Behind a sewer carriage, the water nozzle swings up and down on a steel link. The link turns on a pin between two frame walls and has to stay in the middle.
- Pin: 8 mm in diameter, fixed.
- Walls: 34 mm apart inside. Link: 16 mm wide.
- One part goes on each side of the link; about 1 mm of side play must remain in all, so that grit can't jam it.
- The frame's floor is 13 mm below the pin's axis, and the walls end 9 mm above it.
- Side load: 340 N, when the hose pulls with 1,000 N at 20° to one side.
- Sewage, grit and spray, never greased.
- 60 a year.

The length follows from the gap: (34 - 16 - 1) / 2 = 8.5 mm each.

Material matters more. The link rubs on this face without grease, in dirty water. Steel on steel would gall; acetal slides dry, hardly swells, and wears before the link does. It is then a cheap part to change.

A plain ring is enough, turned from rod. Its bore is 8.2 mm, loose on the 8 mm pin, so that it can turn and be rinsed. The outside is 14 mm, which keeps it 2 mm below the walls' upper edge and well off the floor. With 0.5 mm chamfers the end face has about 80 mm², so 340 N presses on it with 4.3 MPa, a small part of what acetal bears. Both ends are the same, so it can't be fitted the wrong way round.

The part in CadQuery (millimetres):

```python
"""Link spacer."""

import cadquery as cq

SPINE_W = 34
LINK_BAR = 16
LINK_PIN = 8
LINK_PLAY = 1

SPACER_L = (SPINE_W - LINK_BAR - LINK_PLAY) / 2


def make_link_spacer():
    return (
        cq.Workplane("XY")
        .circle(14 / 2)
        .extrude(SPACER_L)
        .edges("%CIRCLE")
        .chamfer(0.5)
        .faces(">Z")
        .workplane()
        .hole(LINK_PIN + 0.2)
    )


result = make_link_spacer()
```
